Tips in an open pack need a loose, see-through cover that fits whichever layer is on top, lifts off at about 2 N and is made 200,000 times a year in a straight-opening tool. Taking the middle of the layer's top face as datum, that face is 163.7 × 116.7 mm, its sides widen 1.5° downward to a ledge 4.5 mm below, and a groove 3 mm wide and 4.5 mm deep crosses it at x = 0, parallel to the short sides. Tip rims stand 4.5 mm high within x ±75 and y ±52.5; the cover may rise 20 mm above the face, stay within 185 × 135 mm, and must survive 121 °C steam and wiping with ethanol or bleach.

A cover that fits every layer can use only the plain step, so this is a shallow tray with a stepped rim. The rim slips 4 mm down over the layer's sides, stopping 0.5 mm above the ledge, and the inner step lands on the border of the top face. The roof's underside is 11.2 mm above that face, 6.7 mm clear of the tips.

Four lands, 30 mm long, press on the long sides by 0.11 mm. They sit about midway between the corners and the cross rib, where the wall is softest, so small size errors change the grip least. The 2 N is an estimate to be tested.

The cross rib braces the roof and long walls at mid-length, and its edge drops into the groove. Clear polypropylene takes the steam and the wiping. It is injection moulded with an even 1.3 mm wall and 1.5° of draft, gated over the rib, where the roof is 0.4 mm thicker to spread the melt.

The model, in build123d:

```python
"""Lid. Origin: the middle of the rim's edge, 4 mm below the middle of the layer's top face."""

from math import copysign, radians, tan
from build123d import *

LENGTH, WIDTH = 167, 120  # at the rim's edge
CORNER_R, SMALL_R, EDGE_R, BLEND_R = 2, 1, 0.8, 0.4
DRAFT = 1.5
WALL = 1.3
WEB_EDGE, RIB_DRAFT = 0.9, 0.5  # the cross rib: its thickness at the free edge, and its draft a side
PLAY = 0.25  # a side, between the rim's edge and the layer's sides at the ledge
FIELD_PITCH = 81
LAND_LEAD = 1
LID_LAND_L, LID_GRIP = 30, 0.12  # the lands keep off the stiff corners and cross rib
LID_H = 16.5
LID_SEAT = 4  # from the rim's edge to the inner step that lands on the layer
GATE_WELL_D, GATE_WELL_H = 5, 0.4
SLOPE = tan(radians(DRAFT))
STEP_L, STEP_W = LENGTH - 2 * (WALL + PLAY), WIDTH - 2 * (WALL + PLAY)
LAND_X = [FIELD_PITCH / 2]


def rib_section(edge, free, root):
    """A drafted rib from its free edge to its root (two heights), blended there into a foot inside the wall."""
    half = edge / 2 + abs(root - free) * tan(radians(RIB_DRAFT))
    foot, sunk = half + 2 * BLEND_R, root + copysign(BLEND_R, root - free)
    with BuildSketch() as section:
        with BuildLine():
            Polyline((0, free), (edge / 2, free), (half, root), (foot, root), (foot, sunk), (0, sunk))
            mirror(about=Plane.YZ)
        make_face()
        fillet(section.vertices().filter_by(lambda v: abs(abs(v.X) - half) < 1e-6), BLEND_R)
    return section.sketch


def wall_places(spacing, length, width):
    """Two places on each long side of a rectangle, then one on each end, with +y pointing inward."""
    sides = [Rot(Z=turn) * Pos(x, -width / 2) for turn in (0, 180) for x in (-spacing / 2, spacing / 2)]
    return sides + [Rot(Z=turn) * Pos(0, -length / 2) for turn in (90, 270)]


def pads(along, length, outline):
    """Pads along both long walls. outline: (inward of the layer's drafted side, height above the rim's edge).

    It is drawn as if the rim reached the ledge; the rim stops 0.5 mm higher, which takes 0.01 mm off the grip.
    """
    with BuildPart() as bars:
        for place in [place for x in along for place in wall_places(2 * x, STEP_L, STEP_W)[:4]]:
            with BuildSketch(place * Plane.YZ.location):
                Polygon(*[(inward + z * SLOPE, z) for inward, z in outline], align=None)
            extrude(amount=length / 2, both=True)
    return bars.part


rim_h, ceiling = LID_SEAT + WALL, LID_H - WALL
with BuildPart() as hollow:
    with BuildSketch():
        RectangleRounded(LENGTH - 2 * WALL, WIDTH - 2 * WALL, SMALL_R)
    extrude(amount=LID_SEAT, taper=DRAFT)
    fillet(hollow.edges().group_by(Axis.Z)[-1], BLEND_R)
    less = 2 * (2 * WALL + LID_SEAT * SLOPE)
    with BuildSketch(Plane.XY.offset(LID_SEAT)):
        RectangleRounded(LENGTH - less, WIDTH - less, SMALL_R)
    extrude(amount=ceiling - LID_SEAT, taper=DRAFT)
    fillet(hollow.edges().group_by(Axis.Z)[-1], BLEND_R)
    with BuildSketch(Plane.XZ):  # the cross rib enters the layer's groove
        add(rib_section(WEB_EDGE, 0, ceiling))
    extrude(amount=WIDTH / 2, both=True, mode=Mode.SUBTRACT)
    add(pads(LAND_X, LID_LAND_L, [(-PLAY, 0), (LID_GRIP, LAND_LEAD), (LID_GRIP, LID_SEAT), (-WALL, LID_SEAT), (-WALL, 0)]),
        mode=Mode.SUBTRACT)
    with Locations((0, 0, ceiling - GATE_WELL_H / 2)):  # a well under the gate spreads the melt
        Cone(GATE_WELL_D / 2 - GATE_WELL_H, GATE_WELL_D / 2, GATE_WELL_H, mode=Mode.SUBTRACT)
with BuildPart() as lid:
    with BuildSketch():
        RectangleRounded(LENGTH, WIDTH, CORNER_R)
    extrude(amount=rim_h, taper=DRAFT)
    less = 2 * (WALL + rim_h * SLOPE)
    with BuildSketch(Plane.XY.offset(rim_h)):
        RectangleRounded(LENGTH - less, WIDTH - less, CORNER_R)
    extrude(amount=LID_H - rim_h, taper=DRAFT)
    fillet(lid.edges().group_by(Axis.Z)[-1], EDGE_R)
    add(hollow, mode=Mode.SUBTRACT)

result = lid.part
```
